Where a tape robot's two tracks meet, this piece guides the carriage round the outer corner without turning it. Datum: tray underside; long track's middle x = -5, short one's y = 0. Track walls lie 29.5 to 31.5 mm off the middle, with lips out to 33, z 9 to 11. The tracks start at y = 41 and x = 57. The carriage moves on a 9.3 mm radius, as does the post that tows it, in an eye on the drive belt's back, round the corner idler at (0, 8). The carriage's 7 mm hooks, 36.7 mm from its centre both ways, have toes that reach in to 31.9 mm, rounded 1 mm, and lift with 8 N. Standoffs, 4.2 mm across, topped at z = 4 on 1.2 mm sheet, stand at (-22, 20), (46, -16) and (-47, -51). The tray's left flange, bent with a 1.2 mm inside radius, has its outside face at x = -65. The drive belt needs x > -13, y > -4.5 open. A ribbon rounds (-38, -39) at 22 mm or more; a harness 6.3 x 0.9 mm passes beneath at x = -56. A parked sled needs a stop at y = -23.5, a 3 mm detent post at (-27.1, 8.1) and a tongue rest below z = 8.8. 3,000 yearly.

Bent, lipped walls, a fence and a parking place in one piece call for moulding. I choose polycarbonate for its stiffness and steady size.

The left and front walls join in a bend. The toes travel on 9.3 mm; less their 1 mm rounding and 0.2 mm play, the wall's outer face gets a radius of 8.1 mm, so the hook stays under the lip all the way. The front wall is open from x = 26.5 to 37.6, where a 7 mm hook crosses it, and the next piece of wall starts with a flare.

Under the lips the 2.7 mm floor is left open, so the mould reaches them from below without slides. A groove 7.5 mm wide in the underside takes the harness. The floor's top is at z = 3.9, 0.1 mm below the standoffs, so the screws clamp on steel. The ribbon's fence is 2 mm thick. The sled's rest is at z = 8.6 and ramped at its inner end, to lift the tongue as it comes home.

The model, in CadQuery:

```python
"""Left corner."""

import math
import cadquery as cq

DRAFT, RIB_DRAFT = 1, 0.6
PLAY = 0.2
SHEET = 1.2
SETBACK = 2 * SHEET  # how far a bend of the tray reaches in from its outside face; its inside radius is one thickness
LEG = 65
FRONT = -66
CORE = 0.9
TRACK_X = -5
STANDOFF_TOP = 4  # the screws' heads seat on the steel standoffs, 0.1 above the plastic
TRACK_FLOOR, TRACK_TOP, LIP_UNDER = STANDOFF_TOP - 0.1, 11, 9
WALL_IN, WALL_OUT, LIP_OUT = 29.5, 31.5, 33
TRACK_START = 41
SHORT_START = 57
FLARE_START, FLARE_NOSE, FLARE_END = 42.6, 30.6, 49  # the lead-in of a wall that a hook joins on the corner's curve
SLOT_X, SLOT_Y = (-13, 8.5), (-4.5, 17.5)
SPRING_SCREW = (-47, -51)
TRACK_HOLE = 4.5
HARNESS_CORES = 7
GROOVE_X = -56
GROOVE_TOP = SHEET + 1.2
GROOVE_WIDE = HARNESS_CORES * CORE + 1.2
FENCE_CENTRE, FENCE_R = (-38, -39), 21
IDLER_D = 12
BAND = 0.6
TOOTH = 0.5
STRAND_X, STRAND_Y = 0, 8
HOOK_LIP = WALL_OUT + 0.4
HOOK_ROUND = 2.5
TOE_ROUND = 1
LUG_UNDER = 8.8
EYE_D = 4.4
EYE_FOOT = 11
POST_OFFSET = (IDLER_D + EYE_D) / 2 + TOOTH + BAND  # also the radius on which the carriage rounds the corner
POST_AT = (STRAND_X - POST_OFFSET - TRACK_X, STRAND_Y - POST_OFFSET)
BEND_AT, LIP_BEND = HOOK_LIP + TOE_ROUND - POST_OFFSET - PLAY, POST_OFFSET - HOOK_ROUND + PLAY
LEFT_CORNER_SCREWS = [(-22, 20), (46, -16)]
SADDLE_Y, TONGUE_Y, TONGUE_END = (-23.5, 10), (-22, -14), 12
SADDLE_IN = -27.2
CATCH_X = (-26.5, -24)
CATCH_Z = (5.8, 8.4)
CATCH_LONG = 20
BARB = 1.6
CATCH_POST_D = 3
BARB_TIP = (CATCH_X[1] + BARB, TONGUE_Y[1] + CATCH_LONG)
CATCH_POST = (BARB_TIP[0] + 0.3, BARB_TIP[1] + 2.1)


def prism(corners, start, end, axis="z", draft=0):
    """Extrudes a polygon from start to end along an axis; with draft it narrows toward end."""
    plane = {"x": "YZ", "y": "XZ", "z": "XY"}[axis]
    origin = tuple(start if name == axis else 0 for name in "xyz")
    length = start - end if axis == "y" else end - start  # the normal of XZ is -y
    return cq.Workplane(plane, origin=origin).polyline(corners).close().extrude(length, taper=draft)


def block(us, vs, start, end, draft=0):
    (u0, u1), (v0, v1) = sorted(us), sorted(vs)
    return prism([(u0, v0), (u1, v0), (u1, v1), (u0, v1)], start, end, draft=draft)


def rods(centres, d, start, end, draft=0):
    return cq.Workplane("XY", origin=(0, 0, start)).pushPoints(centres).circle(d / 2).extrude(end - start, taper=draft)


def span(middle, size):
    return middle - size / 2, middle + size / 2


LEAN = math.tan(math.radians(DRAFT))
WALL_SECTION = [(WALL_IN - LEAN * (TRACK_TOP - SHEET), SHEET), (WALL_OUT - LEAN * (LIP_UNDER - SHEET), SHEET), (WALL_OUT, LIP_UNDER),
                (LIP_OUT, LIP_UNDER), (LIP_OUT - LEAN * (TRACK_TOP - LIP_UNDER), TRACK_TOP), (WALL_IN, TRACK_TOP)]


def wall(middle, side, start, end, axis, flared=False):
    """A track wall along x or y, on one side of the track's middle, with drafted ends that lead the carriage on."""
    def plan(corners):
        return [(middle + side * u, v) if axis == "y" else (v, middle + side * u) for u, v in corners]

    rail = prism([(middle + side * u, z) for u, z in WALL_SECTION], start, end, axis)
    rail = rail.intersect(prism(plan([(0, start), (100, start), (100, end), (0, end)]), SHEET, TRACK_TOP, draft=DRAFT))
    for tip, way in [(start, 1), (end, -1)]:
        rail = rail.cut(prism([(tip, TRACK_TOP - 0.5), (tip + way * 2, TRACK_TOP), (tip, TRACK_TOP)], *span(middle, 200), "x" if axis == "y" else "y"))
        rail = rail.cut(prism(plan([(LIP_OUT - 1, tip), (LIP_OUT, tip + way * 2.5), (LIP_OUT, tip)]), LIP_UNDER, TRACK_TOP))
    if flared:
        flare = plan([(FLARE_NOSE, start - 1), (FLARE_NOSE, start), (LIP_OUT, start + FLARE_END - FLARE_START), (LIP_OUT + 1, start - 1)])
        for end_z in (SHEET, TRACK_TOP):
            rail = rail.cut(prism(flare, end_z, LIP_UNDER, draft=DRAFT))
    return rail


def corner_walls():
    """The left and the front wall, joined by a bend: the front left hook goes round it as the tow post goes round the corner idler."""
    face, centre = TRACK_X - WALL_IN, (TRACK_X - BEND_AT, -BEND_AT)
    walls = wall(TRACK_X, -1, -TRACK_START, WALL_OUT, "y")
    walls = walls.cut(block(span(TRACK_X, 200), (-TRACK_START - 1, -BEND_AT), SHEET - 1, TRACK_TOP + 1))
    # Lead-in, on both walls once mirrored: a rib of the sled runs inside the left wall, and one of the carriage inside the front wall
    walls = walls.cut(prism([(face - 1, WALL_OUT + 0.75), (face + 0.6, WALL_OUT - 5.25), (face + 2, WALL_OUT + 0.75)], TRACK_TOP, TRACK_FLOOR, draft=DRAFT))
    walls = walls.union(walls.mirror((-1, 1, 0), (TRACK_X, 0, 0)))
    bend = (
        cq.Workplane("XZ", origin=(0, -BEND_AT, 0))
        .polyline([(TRACK_X - u, z) for u, z in WALL_SECTION])
        .close()
        .revolve(90, (centre[0], 0, 0), (centre[0], 1, 0))
    )
    lip = (
        block((TRACK_X - LIP_OUT, centre[0]), (-LIP_OUT, centre[1]), LIP_UNDER, TRACK_TOP)
        .edges("<X and <Y")
        .fillet(LIP_BEND)
        .cut(rods([centre], 2 * (WALL_OUT - BEND_AT), LIP_UNDER, TRACK_TOP))
    )
    return walls.union(bend).union(lip)


CORNER_END = SHORT_START - PLAY


def lip_window():
    """The left corner's floor is open under the lips, so that the mould reaches them."""
    x, y = TRACK_X - LIP_OUT - 1, -LIP_OUT - 1
    window = block((x, x + 2 * LIP_OUT + 1), (y, y + 2 * LIP_OUT + 1), SHEET, TRACK_FLOOR)
    x, y = TRACK_X - WALL_IN - 1, -WALL_IN - 1
    inside = block((x, x + 4 * LIP_OUT), (y, y + 4 * LIP_OUT), SHEET, TRACK_FLOOR).edges("|Z").fillet(WALL_IN + 1 - BEND_AT)
    return window.cut(inside)


def corner_groove():
    left, right = span(GROOVE_X, GROOVE_WIDE)
    return prism([(left, TRACK_START + 2), (left, -50), (-LEG, -55), (-LEG, FRONT), (right - 6, FRONT), (right, -57), (right, TRACK_START + 2)], SHEET, GROOVE_TOP, draft=DRAFT)


def corner_fence():
    x, y = FENCE_CENTRE
    outer, inner, slant = FENCE_R + 1, FENCE_R - 1, math.sqrt(0.5)
    return (
        cq.Workplane("XY", origin=(0, 0, TRACK_FLOOR))
        .moveTo(x - outer, y)
        .threePointArc((x - outer * slant, y - outer * slant), (x, y - outer))
        .threePointArc((x + 1, y - FENCE_R), (x, y - inner))
        .threePointArc((x - inner * slant, y - inner * slant), (x - inner, y))
        .threePointArc((x - FENCE_R, y + 1), (x - outer, y))
        .close()
        .extrude(TRACK_TOP - TRACK_FLOOR, taper=DRAFT)
    )


left, front, right, floor_edge = -LEG + SETBACK, FENCE_CENTRE[1] - FENCE_R - 2, TRACK_X + TRACK_START - PLAY, -WALL_IN - 0.5
corner = (
    prism([(left, front), (-25, front), (-25, -TRACK_START), (right, -TRACK_START), (right, floor_edge), (CORNER_END, floor_edge), (CORNER_END, SLOT_Y[0]),
           (SLOT_X[0], SLOT_Y[0]), (SLOT_X[0], TRACK_START - PLAY), (left, TRACK_START - PLAY)], SHEET, TRACK_FLOOR)
    .edges("|Z")
    .fillet(1.5)
    .cut(lip_window())
    .union(corner_walls())
    .union(wall(0, -1, TRACK_X + FLARE_START, CORNER_END, "x", flared=True))
)
# The ribbon's standing run rounds this fence.
corner = corner.union(corner_fence())
# The waiting sled lies against this stop, behind the post of its catch, with its tongue on a ramped rest.
stop, rest_top = SADDLE_Y[0] + LEAN * (LUG_UNDER - TRACK_FLOOR), LUG_UNDER - PLAY
corner = corner.union(block((TRACK_X - WALL_IN - 0.5, TRACK_X + SADDLE_IN), (stop - 2.4, stop), TRACK_FLOOR, TRACK_TOP - PLAY, draft=DRAFT))
corner = corner.union(rods([(TRACK_X + CATCH_POST[0], CATCH_POST[1])], CATCH_POST_D, TRACK_FLOOR, CATCH_Z[1], draft=RIB_DRAFT))
rest_x = span(TRACK_X + TONGUE_END - 5, 2.4)
rest = block(rest_x, (TONGUE_Y[0], SLOT_Y[0] - 2), TRACK_FLOOR, rest_top, draft=DRAFT)
rest = rest.cut(prism([(TONGUE_Y[1] - 2, rest_top), (SLOT_Y[0], rest_top - 3), (SLOT_Y[0], rest_top)], *rest_x, "x"))
corner = corner.union(rest)
corner = corner.cut(corner_groove())
corner = corner.cut(rods([(TRACK_X + POST_AT[0], POST_AT[1])], EYE_FOOT + 2, SHEET, TRACK_FLOOR))  # room for the belt's eye
corner = corner.cut(rods([*LEFT_CORNER_SCREWS, SPRING_SCREW], TRACK_HOLE, SHEET, TRACK_FLOOR))

result = corner
```
